- Inside a drone's camera box, a stabilised camera head hangs from this piece, which rests on four soft rubber balls.
- Datum: pan axis, at the top face of the pan motor.
- The motor is 35 mm across and hangs downward through a 39 mm hole in the box's floor, whose top lies 8 mm below the datum. It has four M2 threads on a 16 mm circle, at 45° to the box's sides, and leads of up to 3 mm through its hollow shaft.
- The balls stand in the floor at (±24, ±20). Their upper necks are 6 mm round and grip a 2 mm sheet.
- A circuit board starts 29 mm to the left; a computer starts 38 mm ahead.
- Hanging mass about 0.2 kg; 4 N in a 2 g touchdown.
- The head must not drop out if a ball tears.
- 80 a year.

The balls' necks call for a 2 mm sheet, and 4 N asks nothing more of it. Laser-cut 6061 is stiff enough and needs no tool. The small motor holes are drilled in a jig.

The plate measures 60 × 52 mm. It lies above the floor and the motor hangs through, so the balls are pressed and not pulled. It is also much larger than the 39 mm opening, so the head stays in the box if a ball tears. On the left it keeps 3 mm from the circuit board.

The corner radius is 6 mm and shares its centre with each 6 mm ball hole, which leaves 3 mm of metal around the corner. An 8 mm hole in the middle passes the leads. Four 2.4 mm holes on the 16 mm circle take the motor's screws.

The part in OpenSCAD (millimetres):

```openscad
// Gimbal plate.

$fn = 96;

damper_neck = 6;
gimbal_plate = [60, 52, 2];
gimbal_feet = [24, 20];
big_motor = [35, 14, 16, 4];
clear_2 = 2.4;
sides = [1, -1];
eps = 0.01;

function corners(x, y) = [for (i = sides, j = sides) [i * x, j * y]];

function circle_of(d, count, start = 45) =
    [for (k = [0 : count - 1])
        d / 2 * [cos(start + k * 360 / count), sin(start + k * 360 / count)]];

function gimbal_screws(motor) = circle_of(motor[2], motor[3], motor[3] == 4 ? 45 : 0);

module holes(d, depth, places) {
    for (place = places)
        translate([place[0], place[1], -eps])
            cylinder(d = d, h = depth + 2 * eps);
}

// A block standing on its place, with rounded upright corners.
module slab(size, r) {
    linear_extrude(size[2])
        offset(r = r)
            square([size[0] - 2 * r, size[1] - 2 * r], center = true);
}

difference() {
    slab(gimbal_plate, r = 6);
    holes(8, gimbal_plate[2], [[0, 0]]);
    holes(clear_2, gimbal_plate[2], gimbal_screws(big_motor));
    holes(damper_neck, gimbal_plate[2], corners(gimbal_feet[0], gimbal_feet[1]));
}
```
